Fixed foot of a six-axis welding robot. It carries the swivel reducer, and cables enter from behind. Datum: floor z = 0, swivel axis, x forward; mm.

- Floor: four M16 bolts, 320 square.
- Reducer: face at z 86 with a 93 recess, 5 deep; nine M10 × 35 from below on a 125 circle, 17 deep in it.
- Central cable tube, 50.06 outside; its collar rests at z 90.
- Stop finger: upright face at x 194, M10 at y ±29, z 37 and 79. It may pass 14 kN sideways at z 172.
- Connector plate 220 × 144: at x −265, centred on z 76; M5 at y 0 and ±103, z 11 and 141.
- Cable bracket below the reducer: two M4, x −130, y ±8.
- Grease drain fitting, from below into the reducer's recess: M8, x −18.5, y 32.
- Setting pin, 4 mm, from above at x −150.
- The turret sweeps above z 190, beyond radius 178 above z 156, and within radius 138 above z 94.
- Loads: 900 N m swivel, 1,200 N m overturning.
- 400 a year.

The base doesn't move, so weight is no penalty, and it needs a closed cable room with many faces. Grey iron, sand-cast over one core and then machined, gives both at 400 a year.

A drum with walls of about 7 to 12 mm stands on a 380 mm square foot, 22 mm thick. With the arm over a corner, overturning puts 1,200 / (0.32 × √2) = 2.7 kN on one bolt.

The deck is 12 mm thick, and 18 mm under the reducer, which is what an M10 × 35 leaves after 17 mm of thread. The room below is open to the floor, so these screws go in before the base is bolted down. A 93 mm spigot, 4 mm high, centres the reducer. Four 8 mm holes drain stray grease from the deck.

The connector box is 152 mm high and so passes under the turret's sweep at 156. A thick pad at the front takes the finger, and a rib inside the drum takes the setting pin. Outside walls have 1° of draft.

The part in build123d (millimetres):

```python
"""Base."""

import math
from dataclasses import dataclass, replace
from functools import cache
from build123d import *

FLOOR = Location()
STOCK, DRAFT, BLEND, LEAD = 3, 1.5, 4, 0.5  # machining stock, draft and fillets of castings, lead-in of fits
PITCH = {3: 0.5, 4: 0.7, 5: 0.8, 6: 1, 8: 1.25, 10: 1.5, 12: 1.75}
CLEARANCE = {3: 3.4, 4: 4.5, 5: 5.5, 6: 6.6, 8: 9, 10: 11}
COUNTERBORE = {3: 6.5, 4: 8, 5: 10, 6: 11, 8: 15, 10: 18}
CAP_HEAD = {3: (5.5, 2.5), 4: (7, 3), 5: (8.5, 4), 6: (10, 5), 8: (13, 6), 10: (16, 8)}  # ISO 4762: head, key
HEX_HEAD = {8: (13, 5.3)}  # ISO 4017: flats, height
BUTTON_HEAD = {3: (5.7, 1.65, 2), 4: (7.6, 2.2, 2.5), 5: (9.5, 2.75, 3)}  # ISO 7380: head, height, key
ORIGIN_PIN = 4
ORIGIN_DEEP = 10
DRILL_POINT = 0.3  # height of a 118 degree point, in diameters
FLIP = Rot(180, 0, 0)


def polar(radius, angle, centre=(0, 0)):
    return centre[0] + radius * math.cos(math.radians(angle)), centre[1] + radius * math.sin(math.radians(angle))


def spaced(count, first=0):
    return [first + 360 * k / count for k in range(count)]


def along_x(x=0, y=0, z=0):
    """A frame whose z runs along +x."""
    return Location(Plane((x, y, z), (0, 0, 1), (1, 0, 0)))


@dataclass(frozen=True)
class Screws:
    """A pattern of like screws. Each place lies under a head, with the shank along its -z; grip is the thickness clamped."""

    m: int
    length: float
    grip: float
    places: list
    standard: str = "ISO4762"

    def on(self, frame):
        return replace(self, places=[frame * p for p in self.places])

    def copies(self, frame=FLOOR):
        return [frame * p * make_screw(self.standard, self.m, self.length) for p in self.places]

    @property
    def depth(self):
        """Of the thread that takes them."""
        return math.ceil(self.length - self.grip + 1.5 * PITCH[self.m])

    def threads(self, depth=None):
        ends = [[tuple((p * Pos(0, 0, -z)).position) for z in (self.grip, self.grip + (depth or self.depth))] for p in self.places]
        return [{"male": False, "d": self.m, "pitch": PITCH[self.m], "from": a, "to": b} for a, b in ends]


def ring(circle, angles, z, turn=Location()):
    return [Pos(*polar(circle / 2, a), z) * turn for a in angles]


@dataclass(frozen=True)
class Cycloid:
    """A bought cycloidal reducer. The carrier's face lies on z = 0, the motor's side is +z."""

    carrier: float
    length: float
    pilot: float
    flange: float
    flange_z: tuple
    bore: float
    case_screws: Screws
    carrier_screws: Screws
    case_ring: tuple  # O-rings: bore, cord
    carrier_ring: tuple


J1_REDUCER = Cycloid(160, 78, 182, 222, (26, 50), 58, Screws(10, 45, 24, ring(204, spaced(8, 22.5), 26, FLIP)),
    Screws(10, 35, 18, ring(125, spaced(9), -18, FLIP)), (185, 2), (100, 2))
FOOT, FOOT_HIGH, FOOT_CORNER = 380, 22, 30
FLOOR_PITCH, FLOOR_HOLE, FLOOR_SEAT, FLOOR_SEAT_Z = 320, 18, 36, 20  # four M16
FLOOR_BOLTS = [(u * FLOOR_PITCH / 2, v * FLOOR_PITCH / 2) for u, v in ((1, 1), (-1, 1), (-1, -1), (1, -1))]
DRAIN, DRAINS = 8, [polar(140, a) for a in spaced(4, 45)]  # in the deck, for grease that passes the reducer's seal
DRUM, DRUM_HIGH, BASE_WALL, BASE_DRAFT = 354, 188, 7, 1
DECK_UNDER, DECK_TOP, DECK_SEAT, DECK_BOSS = 68, 80, 86, 170
DECK_SPIGOT, DECK_SPIGOT_HIGH = 93, 4
BOX_BACK, BOX_WIDE, BOX_HIGH = -265, 228, 152
BOX_WINDOW, BOX_WINDOW_Z = (194, 118), 76
FINGER_THICK = 25
FINGER_PAD = (88, 90)
FINGER_FACE = 194
FINGER_SCREWS = Screws(10, 40, FINGER_THICK, [along_x(FINGER_FACE + FINGER_THICK, y, z) for y in (-29, 29) for z in (37, 79)])
ORIGIN_RIB, ORIGIN_RIB_END, ORIGIN_RIB_TOP = 16, 141, 186  # a rib in the drum carries the hole for the setting pin
PANEL_THICK = 5
PANEL_AT = along_x(BOX_BACK - PANEL_THICK, 0, BOX_WINDOW_Z) * Rot(0, 0, 90) * FLIP * Pos(0, 0, -PANEL_THICK)  # z points out of the base
PANEL_SCREWS = Screws(5, 12, PANEL_THICK, [Pos(u, v, PANEL_THICK) for u in (-103, 0, 103) for v in (-65, 65)])
TUBE = 50
J1_DRAIN, J1_DRAIN_THREAD = Pos(*polar(37, 120), DECK_UNDER) * Rot(0, 0, -12) * FLIP, 8  # lets the old grease out under the reducer, through a hose
J1_AT = Pos(0, 0, DECK_SEAT)
TIE_THICK = 2
TIE_SCREWS = Screws(4, 8, TIE_THICK, [Pos(0, v, TIE_THICK) for v in (-8, 8)])
J1_ORIGIN = (-150, 0)  # place of the setting pin's hole
BASE_TIE = Pos(-130, 0, DECK_UNDER) * FLIP
CONE_TIP = 1.5


def cornered(points):
    """An outline in which each point with a third number is chamfered by it."""
    out = []
    for k, (u, v, *cut) in enumerate(points):
        here = Vector(u, v)
        ways = [(Vector(*points[n][:2]) - here).normalized() for n in (k - 1, (k + 1) % len(points))] if cut else [Vector()]
        out += [tuple(here + way * (cut[0] if cut else 0))[:2] for way in ways]
    return out


def outline(points, plane=Plane.XY):
    """A sketch through points; each point with a third number is rounded by it."""
    area = sum(a[0] * b[1] - a[1] * b[0] for a, b in zip(points, [*points[1:], points[0]]))
    with BuildSketch(plane) as sketch:
        Polygon(*[p[:2] for p in points[:: 1 if area > 0 else -1]], align=None)
        for u, v, *radius in points:
            if radius:
                fillet(sketch.vertices().sort_by_distance((u, v, 0))[0], radius[0])
    return sketch.sketch


def between(u, v, radius=0, plane=Plane.XY):
    """A rectangle from u[0] to u[1] and v[0] to v[1]."""
    return outline([(a, b, radius)[: 3 if radius else 2] for a, b in ((u[0], v[0]), (u[1], v[0]), (u[1], v[1]), (u[0], v[1]))], plane)


def centred(size, radius=0, at=(0, 0), plane=Plane.XY):
    return between(*[(c - s / 2, c + s / 2) for c, s in zip(at, size)], radius, plane)


def disc(d, plane, at=(0, 0)):
    with BuildSketch(plane) as sketch:
        with Locations(at):
            Circle(d / 2)
    return sketch.sketch


def block(x, y, z, mode=Mode.ADD):
    with Locations((min(x), min(y), min(z))):
        Box(*(abs(b - a) for a, b in (x, y, z)), align=Align.MIN, mode=mode)


def turn(profile, places=(FLOOR,), mode=Mode.ADD):
    """Revolves a profile of (diameter, z) or (diameter, z, chamfer) about the z of each place."""
    with BuildPart(mode=Mode.PRIVATE) as round_part:
        revolve(outline(cornered([(d / 2, *rest) for d, *rest in profile]), Plane.XZ), Axis.Z)
    with Locations(*places):
        add(round_part.part, mode=mode)


def rod(d, z0, z1, places=(FLOOR,), mode=Mode.ADD):
    turn([(0, z0), (d, z0), (d, z1), (0, z1)], places, mode)


def hole(d, z0, z1, places=(FLOOR,)):
    rod(d, z0, z1, places, Mode.SUBTRACT)


def bore(steps, place=FLOOR):
    """A stepped bore of (diameter, from, to), with a lead-in at the mouth of each step."""
    profile = [(0, steps[0][1])]
    for d, a, b in steps:
        profile += [(d + 2 * LEAD, a), (d, a + math.copysign(LEAD, b - a)), (d, b)]
    turn([*profile, (0, steps[-1][2])], [place], Mode.SUBTRACT)


def blind(d, depth, places):
    turn([(0, 0), (d, 0), (d, -depth), (0, -depth - DRILL_POINT * d)], places, Mode.SUBTRACT)


def clear(screws, sink=0):
    """Clearance holes, with counterbores that reach sink above the seats."""
    d, head = CLEARANCE[screws.m], COUNTERBORE[screws.m]
    top = [(0, sink), (head, sink), (head, 0)] if sink else [(0, 0)]
    turn([*top, (d, 0), (d, -screws.grip), (0, -screws.grip)], screws.places, Mode.SUBTRACT)


def tap(screws, through=0):
    """Tapped holes: through that thickness, or blind with the tap drill's run-out."""
    m, top = screws.m, -screws.grip
    if through:
        return hole(m, top - through, top, screws.places)
    core, end = round(m - PITCH[m], 1), top - screws.depth
    floor = end - math.ceil(2.5 * PITCH[m])
    turn([(0, top), (m, top), (m, end), (core, end), (core, floor), (0, floor - DRILL_POINT * core)], screws.places, Mode.SUBTRACT)


def hexagon(flats, z0, z1, mode=Mode.ADD):
    with BuildSketch(Plane.XY.offset(z0)) as sketch:
        RegularPolygon(flats / 2, 6, major_radius=False)
    extrude(sketch.sketch, z1 - z0, mode=mode)


def edges_at(part, axis, value):
    return part.edges().filter_by(lambda e: all(abs((e @ t).dot(axis.direction) - value) < 1e-4 for t in (0, 0.3, 1)))


def blend(body, radius, where=lambda p: True):
    """Fillets those inside corners of a casting whose middle lies where it says."""
    normals = {}
    for face in body.faces():
        for edge in face.edges().filter_by(lambda e: where(e @ 0.5)):
            normals.setdefault(edge, []).append(face.normal_at(edge @ 0.5))
    fillet([edge for edge, n in normals.items() if n[0].get_angle(n[-1]) > 25 and body.part.is_inside(edge @ 0.5 + (n[0] - n[-1]) * 0.2)], radius)


@cache
def make_screw(standard, m, length):
    tip = min(0.12 * m, 0.6)
    shank = [(0, -length), (m, -length, tip), (m, 0)]
    with BuildPart() as screw:
        if standard == "ISO4762":
            head, key = CAP_HEAD[m]
            turn([*shank, (head, 0), (head, m, m / 10), (0, m)])
            hexagon(key, 0.45 * m, m, Mode.SUBTRACT)
        elif standard == "ISO7380":
            head, high, key = BUTTON_HEAD[m]
            turn([*shank, (head, 0), (head, 0.15 * high), (0.9 * head, 0.4 * high), (0.7 * head, 0.75 * high), (1.25 * key, high), (0, high)])
            hexagon(key, 0.35 * high, high, Mode.SUBTRACT)
        elif standard == "ISO4017":
            turn([*shank, (0, 0)])
            hexagon(HEX_HEAD[m][0], 0, HEX_HEAD[m][1])
        else:
            point = [(0, -length), (CONE_TIP, -length), (m, (m - CONE_TIP) / 2 - length), (m, 0)]
            turn([*(point if standard == "ISO4027" else shank), (0, 0)])
            hexagon(m / 2, -0.39 * min(length, 1.5 * m), 0, Mode.SUBTRACT)
    return screw.part


@cache
def base_body():
    """The casting's outside, with its machining stock."""
    inner = DRUM - 2 * BASE_WALL - 2 * DRUM_HIGH * math.tan(math.radians(BASE_DRAFT))
    with BuildPart() as body:
        under = Plane.XY.offset(-STOCK)
        extrude(centred((FOOT, FOOT), FOOT_CORNER, plane=under), FOOT_HIGH + STOCK, taper=BASE_DRAFT)
        extrude(disc(DRUM, under), DRUM_HIGH + STOCK, taper=BASE_DRAFT)
        fillet(edges_at(body, Axis.Z, FOOT_HIGH).filter_by(lambda e: e.length > 1000), 5)
        extrude(between((BOX_BACK - 2 * STOCK, -100), (-BOX_WIDE / 2 - 2, BOX_WIDE / 2 + 2), plane=under), BOX_HIGH + STOCK, taper=BASE_DRAFT)
        fillet(edges_at(body, Axis.Z, BOX_HIGH).filter_by(Axis.X), 6)
        with BuildPart(mode=Mode.SUBTRACT):
            extrude(disc(inner, Plane.XY.offset(DRUM_HIGH)), DECK_TOP - DRUM_HIGH, taper=DRAFT)
            fillet(edges().sort_by(Axis.Z)[0], 6)
        extrude(between((-inner / 2 - 3, -ORIGIN_RIB_END + 2), (-ORIGIN_RIB / 2 - 2, ORIGIN_RIB / 2 + 2), 5, Plane.XY.offset(DECK_TOP - 1)),
            ORIGIN_RIB_TOP - DECK_TOP + 1, taper=BASE_DRAFT)
        extrude(disc(DECK_BOSS + 4, Plane.XY.offset(DECK_TOP)), DECK_SEAT + DECK_SPIGOT_HIGH + STOCK - DECK_TOP, taper=10)
        wide, top = FINGER_PAD
        extrude(between((inner / 2 - 1, FINGER_FACE + STOCK + 1), (-wide / 2 - 2, wide / 2 + 2), 4, under), top + STOCK, taper=BASE_DRAFT)
        blend(body, BLEND, lambda p: p.X < DECK_BOSS - 20 and (abs(p.Y) > ORIGIN_RIB or p.X > -ORIGIN_RIB_END + 10 or abs(p.Z - BOX_HIGH) < 0.1))
    return body.part


@cache
def base_room():
    """The cable room under the deck and the inside of the connector box."""
    inner = DRUM - 2 * BASE_WALL - 2
    with BuildPart() as room:
        with BuildPart():
            extrude(centred((BOX_HIGH - 2 * BASE_WALL, BOX_WIDE - 2 * BASE_WALL), 8, plane=Plane(along_x(BOX_BACK + 16, 0, BOX_HIGH / 2))), 130)
            turn([(0, DECK_UNDER), (DRUM - 2, DECK_UNDER), (DRUM - 6, DRUM_HIGH), (0, DRUM_HIGH)], mode=Mode.SUBTRACT)
            block((-140, 0), (-200, 200), (0, 200), Mode.SUBTRACT)
        extrude(centred(BOX_WINDOW[::-1], 10, plane=Plane(along_x(BOX_BACK - 40, 0, BOX_WINDOW_Z))), 57)
        turn([(0, -30), (inner, -30), (inner, DECK_UNDER, 6), (DECK_BOSS, DECK_UNDER), (DECK_BOSS - 8, DECK_UNDER - STOCK), (0, DECK_UNDER - STOCK)])
    return room.part


with BuildPart() as base:
    add(base_body())
    add(base_room(), mode=Mode.SUBTRACT)
    block((-FOOT, FOOT), (-FOOT, FOOT), (-10, 0), Mode.SUBTRACT)
    block((BOX_BACK - 20, BOX_BACK), (-FOOT, FOOT), (0, 200), Mode.SUBTRACT)
    block((FINGER_FACE, FINGER_FACE + 20), (-FOOT, FOOT), (0, 200), Mode.SUBTRACT)
    top = DECK_SEAT + DECK_SPIGOT_HIGH
    turn([(0, top), (DECK_SPIGOT, top, LEAD), (DECK_SPIGOT, DECK_SEAT), (200, DECK_SEAT), (200, top + 10), (0, top + 10)], mode=Mode.SUBTRACT)
    hole(DECK_BOSS + 4, DECK_UNDER - 10, DECK_UNDER)
    bore([(TUBE, top, DECK_UNDER)])
    clear(J1_REDUCER.carrier_screws.on(J1_AT))
    hole(FLOOR_HOLE, 0, FOOT_HIGH, FLOOR_BOLTS)
    hole(FLOOR_SEAT, FLOOR_SEAT_Z, FOOT_HIGH + 5, FLOOR_BOLTS)
    hole(DRAIN, DECK_UNDER, DECK_TOP, DRAINS)
    hole(J1_DRAIN_THREAD, DECK_UNDER - top, 0, [J1_DRAIN])
    blind(ORIGIN_PIN, ORIGIN_DEEP, [Pos(*J1_ORIGIN, ORIGIN_RIB_TOP)])
    tap(FINGER_SCREWS)
    tap(PANEL_SCREWS.on(PANEL_AT))
    tap(TIE_SCREWS.on(BASE_TIE))

result = base.part
```
